Two release levers in a breaker are thrown upward by electric coils, and each must be caught quietly at the end of its stroke. The only thing above them is a shaft.

- Shaft: 25 mm across. It turns 39° whenever the breaker opens or closes.
- Levers: steel, 8 and 10 mm thick. At full working stroke the lever's rounded edge is 21 mm from the shaft's axis.
- A metal stop ends the swing when that edge is 17 mm from the axis; the blow should be taken before that.
- The coil pushes with 270 N for about 50 ms.
- Room along the shaft: 20 mm.
- Must stay in place along the shaft; greased parts are near.
- 300 a year.

Since the shaft turns, a pad on one side of it would move away from the lever. A ring offers the same rubber at every angle.

Its outside is 43 mm, so its surface is 21.5 mm from the axis: the lever touches it about 0.4 mm before the end of its working stroke and is then slowed. By the metal stop, the rubber is squeezed by about 4.5 mm, half of its 9 mm wall, so it isn't crushed against the shaft.

It is 15 mm wide, which covers both lever thicknesses with a few millimetres to spare on each side and fits the 20 mm of room.

The ring is cut by water jet from 15 mm nitrile rubber slab, which needs no mould at 300 a year. A laser would char rubber this thick and taper the bore, and natural rubber would swell in the grease. The bore is 25.06 mm, so it slides along the shaft to its place and is glued there.

CAD program (build123d, mm):

```python
"""Lever buffer."""

import math
from build123d import *

RUNNING = 0.06
NEEDLE_BEARING_BORE = 25  # shaft diameter, inside the needles
SHAFT_D = NEEDLE_BEARING_BORE
LEVER_T = 15
LEVER_BUFFER_D = 43


def outline(corners):
    """A polygon; a third number on a corner is its radius."""
    points = [c[:2] for c in corners]
    if sum(a[0] * b[1] - a[1] * b[0] for a, b in zip(points, points[1:] + points[:1])) < 0:
        points.reverse()
    with BuildSketch() as shape:
        Polygon(*points, align=None)
        for radius in sorted({c[2] for c in corners if len(c) > 2 and c[2]}):
            spots = [c[:2] for c in corners if len(c) > 2 and c[2] == radius]
            fillet([v for v in shape.vertices() if any(math.dist((v.X, v.Y), s) < 1e-4 for s in spots)], radius)
    return shape.sketch


def rect(u, v, radius=0):
    return [(u[0], v[0], radius), (u[1], v[0], radius), (u[1], v[1], radius), (u[0], v[1], radius)]


def turned(profile, mode=Mode.ADD):
    """Revolves a half section (radius, z) about z."""
    revolve(Plane.XZ * outline(profile), Axis.Z, mode=mode)


def ring(bore, d, z0, z1, mode=Mode.ADD):
    turned(rect((bore / 2, d / 2), (z0, z1)), mode)


bore = SHAFT_D + RUNNING
d = LEVER_BUFFER_D
length = LEVER_T

with BuildPart() as piece:
    ring(bore, d, 0, length)

result = piece.part
```
